- Joins a height-adjustable mast to the sheet-metal plate that it carries over passing cases.
- Datum: the centre of the stud pattern. Four M6 studs stand 14 mm up from the 2 mm plate, at 240 mm along the case flow and 70 mm across. Their nuts are 5.2 mm high.
- The mast is a 40 mm square steel tube, centred 60 mm upstream of the datum.
- A 15 mm thick steel lug also stands on the plate, from 50 to 65 mm to one side and from 97 mm downstream. It must be held by this part's edge.
- Worst load: a jammed case lifts the plate with 100 N, 510 mm downstream of the mast.
- The plate must come off for replacement; the mast and lug stay with this part.
- 20 are made a year.

The sheet can't take a mast on its own, so this plate spreads the mast's moment to four studs.

About the mast the jam makes 51 Nm. At the downstream pair of studs the sheet then presses up with (51,000 + 100 × 60) / 240 = 238 N. At the mast's face, 160 mm away, a plate 100 mm wide and 6 mm thick sees 38,000 / 600 mm³ = 63 MPa. At 3 mm it would be about 250 MPa, past yield. The studs leave room for 8.8 mm under a full nut, so 6 mm fits.

The outline is 280 × 100 mm, 20 and 15 mm beyond the studs. Its long edge lies 50 mm from the centre and so just meets the lug for a weld.

Laser-cut S235 suits both welds. The holes are 6.6 mm, and the plate comes off by its four nuts.

The part in build123d (millimetres):

```python
"""Mast foot."""

from functools import cache
from build123d import *

RIGHT = (1, 0, 0)
BACK = (0, 1, 0)
UP = (0, 0, 1)
CUT = Mode.SUBTRACT
CLEARANCE = {4: 4.5, 5: 5.5, 6: 6.6, 8: 9, 10: 11, 12: 13.5, 16: 17.5, 20: 22}


def at(x, y, z, way=UP, turn=0):
    """A place whose own z points along way."""
    return Plane((x, y, z), x_dir=BACK if way[0] else RIGHT, z_dir=way).location * Rot(0, 0, turn)


def grid(dx, dy, z=0, way=UP):
    """The four corners of a rectangle about the z axis."""
    return [at(i * dx / 2, j * dy / 2, z, way) for i in (-1, 1) for j in (-1, 1)]


MAST_FOOT_T = 6


def block(x0, x1, y0, y1, z0, z1, r=0, along="z", mode=Mode.ADD):
    """A block between limits, with radius r on the edges along one axis."""
    (u0, u1, v0, v1, w0, w1), plane = {"z": ((x0, x1, y0, y1, z0, z1), Plane.XY), "x": ((y0, y1, z0, z1, x0, x1), Plane.YZ), "y": ((z0, z1, x0, x1, y0, y1), Plane.ZX)}[along]
    with BuildSketch(plane.offset(w0)) as sketch:
        with Locations(((u0 + u1) / 2, (v0 + v1) / 2)):
            RectangleRounded(u1 - u0, v1 - v0, r) if r else Rectangle(u1 - u0, v1 - v0)
    extrude(sketch.sketch, w1 - w0, dir=plane.z_dir, mode=mode)


def boss(d, length, *places, mode=Mode.ADD):
    """Cylinders that rise from places along their z."""
    with Locations(*(places or [Pos()])):
        Cylinder(d / 2, length, align=(Align.CENTER, Align.CENTER, Align.MIN), mode=mode)


def bore(d, length, *places):
    boss(d, length, *places, mode=CUT)


@cache
def make_mast_foot():
    with BuildPart() as part:
        block(-140, 140, -50, 50, 0, MAST_FOOT_T, 8)
        bore(CLEARANCE[6], MAST_FOOT_T, *grid(240, 70))
    return part.part


result = make_mast_foot()
```
